A servo motor turns a robot's forearm through a pair of spur gears. The pinion on the motor's shaft is wanted.

- It drives a wheel of module 1 with 68 teeth, 11 mm wide, at 55 mm between centres. That distance may stray by 0.04 mm, and the mesh must never bind.
- The motor's shaft is 14 mm across and 30 mm long, with a 5 mm key. The wheel's outer face is level with the shaft's end.
- The motor's centring rim takes the first 3 mm of the shaft.
- Motor and pinion go in together through a 50 mm hole.
- Torque peaks at 2 N·m; speed reaches 5,200 rpm, in grease.
- Yearly need: 400.

Centre distance and wheel leave 2 × 55 − 68 = 42 teeth. The tip diameter is 44 mm, which passes the 50 mm hole.

The teeth are lightly loaded: 2 N·m on a 21 mm radius is 95 N. So I use 42CrMo4 bar that is sold tempered to 30 HRC and hob it to size. No quench follows, so nothing warps the teeth, which matters at 5,200 rpm.

They are 12 mm wide, 1 mm more than the wheel's, and cut 0.05 mm thin. If the wheel is cut alike, the mesh has 0.10 mm of backlash. Centres 0.04 mm too close take 2 × 0.04 × tan 20° = 0.03 mm of it.

A 28 mm hub extends the pinion to 25 mm, which leaves 2 mm to the motor's rim. It carries an M4 set screw that stops the pinion from creeping along the shaft. The keyway runs through the whole bore.

The part in build123d (millimetres):

```python
"""Pinion of J4, the axis that turns the forearm. z = 0 is level with the free end of the motor's shaft, and z runs toward the motor."""

import math
from collections import namedtuple
from build123d import *

LEAD_IN = 0.5
WAYS = {"+X": (1, 0, 0), "-X": (-1, 0, 0), "+Y": (0, 1, 0), "-Y": (0, -1, 0), "+Z": (0, 0, 1), "-Z": (0, 0, -1)}


def polar(r, angle, centre=(0, 0)):
    return (centre[0] + r * math.cos(math.radians(angle)), centre[1] + r * math.sin(math.radians(angle)))


Plug = namedtuple("Plug", "thread d grip height encoder", defaults=[False])  # keyed and angled, with a coupling nut of 1 mm pitch
PLUG_M12 = Plug(12, 15, 4.5, 8)
ENCODER_M12 = PLUG_M12._replace(encoder=True)
Servo = namedtuple("Servo", "frame pilot pilot_h pcd screw flange stator brake encoder shaft shaft_length rotor key plugs")
SERVO_60 = Servo(60, 50, 3, 70, 5, 8, 80, 30, 22, 14, 30, 32, 5, (PLUG_M12, ENCODER_M12))
Gear = namedtuple("Gear", "module teeth width")
J4_PINION = Gear(1, 42, 12)
BACKLASH = {1.5: 0.06, 1: 0.05}  # off each gear's teeth, by module; with the centres 0.04 too close, this mesh keeps 0.07


def face(way, level, u=0, v=0):
    """The plane that looks along way, at level on that axis and at u, v on the other two."""
    origin = [u, v]
    origin.insert("XYZ".index(way[1]), level)
    return Plane(origin=origin, x_dir=(0, 1, 0) if way[1] == "X" else (1, 0, 0), z_dir=WAYS[way])


def places(way, level, at):
    return [face(way, level, *p).location for p in at]


def outline(points, radii=0, plane=Plane.XY):
    """A polygon, with one corner radius or with one for each corner that names it as a third number."""
    with BuildSketch(plane) as sketch:
        Polygon(*[p[:2] for p in points], align=None)
        for p in points:
            if r := p[2] if len(p) > 2 else radii:
                fillet(sketch.vertices().sort_by_distance((p[0], p[1], 0))[0], r)
    return sketch.sketch


def oblong(u0, u1, v0, v1, r=0):
    return [(u0, v0, r), (u1, v0, r), (u1, v1, r), (u0, v1, r)]


def turned(profile, plane=Plane.XY, mode=Mode.ADD):
    """Revolves (radius, height) points about the plane's normal."""
    half = outline(profile, plane=Plane(plane.origin, x_dir=plane.x_dir, z_dir=-plane.y_dir))
    return revolve(half, Axis(plane.origin, plane.z_dir), mode=mode)


def prism(points, low, high, way="+Z", taper=0, mode=Mode.ADD, radii=0):
    """Extrudes an outline, given on the two other axes, from low to high on the axis of way; it narrows toward high."""
    plane = face({"X": "+X", "Y": "-Y", "Z": "+Z"}[way[1]], low)
    toward = Vector(WAYS["+" + way[1]]) * math.copysign(1, high - low)
    shape = outline(points, radii, plane)
    if not taper:
        return extrude(shape, abs(high - low), dir=toward, mode=mode)
    narrow = inset([(*p[:2], p[2] if len(p) > 2 else radii) for p in points], abs(high - low) * math.tan(math.radians(taper)))
    return loft([shape, outline(narrow, plane=plane).moved(Location(toward * abs(high - low)))], ruled=True, mode=mode)


def inset(points, by):
    """The outline drawn in all round; corner radii stay."""
    turn = math.copysign(1, sum(a[0] * b[1] - a[1] * b[0] for a, b in zip(points, points[1:] + points[:1])))
    drawn = []
    for before, p, after in zip(points[-1:] + points[:-1], points, points[1:] + points[:1]):
        a, b = [Vector(q[1] - r[1], r[0] - q[0]).normalized() * turn for q, r in ((before, p), (p, after))]
        shift = (a + b) * (by / (1 + a.dot(b)))
        drawn.append((p[0] + shift.X, p[1] + shift.Y, *p[2:]))
    return drawn


def bores(at, d, low, high, way="+Z"):
    with Locations(*places("+" + way[1], (low + high) / 2, at)):
        Cylinder(d / 2, abs(high - low), mode=Mode.SUBTRACT)


def broken(profile, by=LEAD_IN):
    """The profile with a chamfer at each corner that is marked "c"."""
    out = []
    for before, p, after in zip(profile[-1:] + profile[:-1], profile, profile[1:] + profile[:1]):
        out += [tuple(Vector(p[:2]) + (Vector(q[:2]) - Vector(p[:2])).normalized() * by)[:2] for q in (before, after)] if p[2:] == ("c",) else [p[:2]]
    return out


def sleeve(outside, inside):
    """The closed profile of a piece from (diameter, up to) steps, outside and inside; both lists start with the lower end. A third number is the diameter at which a cone begins."""
    def side(steps, sign):
        low, points = steps[0], []
        for k, (d, high, *cone) in enumerate(steps[1:], 1):
            before, after = [steps[i][0] if 0 < i < len(steps) else -sign * math.inf for i in (k - 1, k + 1)]
            if cone:
                points += [(cone[0] / 2, low), (d / 2, high)]
            else:
                after = steps[k + 1][2] if steps[k + 1:] and steps[k + 1][2:] else after
                points += [(d / 2, z, "c") if d and sign * (d - other) > 2 else (d / 2, z) for z, other in ((low, before), (high, after))]
            low = high
        return list(dict.fromkeys(points))
    return broken(side(outside, 1) + side(inside, -1)[::-1])


def tip_diameter(gear):
    return gear.module * (gear.teeth + 2)


def teeth(gear, low, high):
    """Cuts involute gaps, 20 degrees, into the blank in hand; a tooth stands on +x."""
    pitch, pressure = gear.module * gear.teeth / 2, math.radians(20)
    base, root, past = pitch * math.cos(pressure), pitch - 1.25 * gear.module, pitch + 1.2 * gear.module

    def flank(r, side):
        roll = math.acos(min(base / r, 1))
        half = (math.pi * gear.module + 2 * BACKLASH[gear.module]) / (4 * pitch) + math.tan(roll) - roll - math.tan(pressure) + pressure
        return polar(r, side * math.degrees(half))

    with BuildSketch(Plane.XY.offset(low)) as gaps:
        with BuildSketch(mode=Mode.PRIVATE) as gap:
            with BuildLine():
                for side in (-1, 1):
                    Spline(*[flank(root + (past - root) * k / 6, side) for k in range(7)])
                for r in (root, past):
                    Line(flank(r, -1), flank(r, 1))
            make_face()
        with PolarLocations(0, gear.teeth, 180 / gear.teeth):
            add(gap.sketch)
    extrude(gaps.sketch, high - low, dir=(0, 0, 1), mode=Mode.SUBTRACT)


Pinion = namedtuple("Pinion", "gear servo hub length screw screw_z")
J4_DRIVER = Pinion(J4_PINION, SERVO_60, 28, 25, 4, 20)
KEYWAY = {22: 13.8, 19: 12.3, 14: 9.3}  # DIN 6885, from the axis


def pinion_steps(p):
    return [0, (tip_diameter(p.gear), p.gear.width), (p.hub, p.length)], [0, (p.servo.shaft, p.length)]


p = J4_DRIVER

with BuildPart() as gear:
    turned(sleeve(*pinion_steps(p)))
    teeth(p.gear, 0, p.gear.width)
    prism(oblong(0, KEYWAY[p.servo.shaft], -p.servo.key / 2, p.servo.key / 2), 0, p.length, mode=Mode.SUBTRACT)
    bores([(0, p.screw_z)], p.screw, 0, p.hub, "+Y")  # set screw

result = gear.part
```
